The rotating top of a drone motor: it joins the magnet ring, the shaft and the propeller hub. Heights are on the motor's axis, from one datum below it.

The magnet ring is 91 mm outside with an 87.04 mm bore, and its top edge is at 73.5. It is glued to the cap, and the magnets inside it reach 70.75. The shaft is 12.005 mm, with a 16 mm head that bears down from 79. A 15.5 mm spacer pushes up from below at 71. The hub sits flat at 79, with four 4.5 mm holes on a 31 mm circle. Beneath, the stator's iron reaches 71 out to a radius of 40.5, and its windings reach 73 between radii 31 and 39.

It turns at up to 4,700 rpm, lifts 215 N and passes 9.4 N m. The windings need cooling air, which can enter below the stator. Number a year: 2,400.

Everything here must run true about one axis, so the cap is turned from 6061-T6, then milled, drilled and anodised.

An 87 mm spigot centres the magnet ring, and the rim rests on its top edge. The bore is 11.98 mm, a press of 0.025 on the shaft. The torque goes straight from ring to hub through the glue, the cap and four M4 screws, so the press fit doesn't have to carry it. The pull passes to the shaft's head.

The underside has two steps, at 72 over the iron and 74 over the windings, which clear each by 1 mm. One deep recess would also have thinned the metal round the hub's screws; this way they keep 7 mm of thread.

Ten slots, each 15.9 mm wide, run out through the rim up to 76. As the cap spins they throw air out and draw fresh air up past the windings. About 12.6 mm of rim stays between them.

The model, in FreeCAD:

```python
"""Rotor cap. The slots in its rim are a fan: they draw air in below the stator and up past the windings."""

import math
import FreeCAD as App
import Part
from FreeCAD import Vector

STATOR_Z = (43, 71)
END_TURNS = 2
BELL_D, BELL_BORE, BELL_Z = 91, 87, (43, 73.5)
CAP_Z = (71, 79)
CAP_RECESS_R, CAP_RECESS_Z = (9, 20, 41.5), (STATOR_Z[1] + 1, STATOR_Z[1] + END_TURNS + 1)  # two steps under the cap, which clear the stator's iron and its windings
FAN_SLOTS, FAN_W, FAN_R, FAN_TOP = 10, 15.875, 40, 76  # as wide as a 5/8 inch cutter
HUB_SCREWS = [(15.5 * math.cos(a), 15.5 * math.sin(a)) for a in map(math.radians, (45, 135, 225, 315))]
Z = Vector(0, 0, 1)


def turned(profile):
    """Revolves a profile of (radius, distance along the axis)."""
    points = [Vector(r, 0, h) for r, h in profile]
    section = Part.Face(Part.makePolygon(points + points[:1]))
    return section.revolve(Vector(0, 0, 0), Z, 360)


def fan_slot():
    r, end = FAN_W / 2, FAN_R + 20
    a, b = Vector(FAN_R, r, CAP_Z[0]), Vector(FAN_R, -r, CAP_Z[0])
    arc = Part.Arc(a, Vector(FAN_R - r, 0, CAP_Z[0]), b).toShape()
    sides = Part.makePolygon([b, Vector(end, -r, CAP_Z[0]), Vector(end, r, CAP_Z[0]), a])
    return Part.Face(Part.Wire([arc] + sides.Edges)).extrude(Z * (FAN_TOP - CAP_Z[0]))


CAP_PROFILE = [(BELL_BORE / 2 - 0.4, CAP_Z[0]), (BELL_BORE / 2, CAP_Z[0] + 0.4), (BELL_BORE / 2, BELL_Z[1]), (BELL_D / 2, BELL_Z[1]), (BELL_D / 2, FAN_TOP + 0.6), (BELL_D / 2 - 1, FAN_TOP + 1.6), (23, CAP_Z[1])]
CAP_BORE = 11.98
CAP_HOLES = [Part.makeCylinder(4 / 2, 9.5, Vector(x, y, CAP_Z[1]), -Z) for x, y in HUB_SCREWS]

(seat, step, lip), (over_iron, over_windings) = CAP_RECESS_R, CAP_RECESS_Z
recess = [(seat, CAP_Z[0]), (seat, over_iron), (step, over_iron), (step, over_windings), (lip, over_windings), (lip, CAP_Z[0])]
part = turned([(CAP_BORE / 2, CAP_Z[0]), *recess, *CAP_PROFILE, (CAP_BORE / 2, CAP_Z[1])])
slot = fan_slot()
slots = [slot.rotated(Vector(0, 0, 0), Z, i * 360 / FAN_SLOTS) for i in range(FAN_SLOTS)]
part = part.cut(slots + CAP_HOLES)

result = part.removeSplitter()
Part.show(result)
```
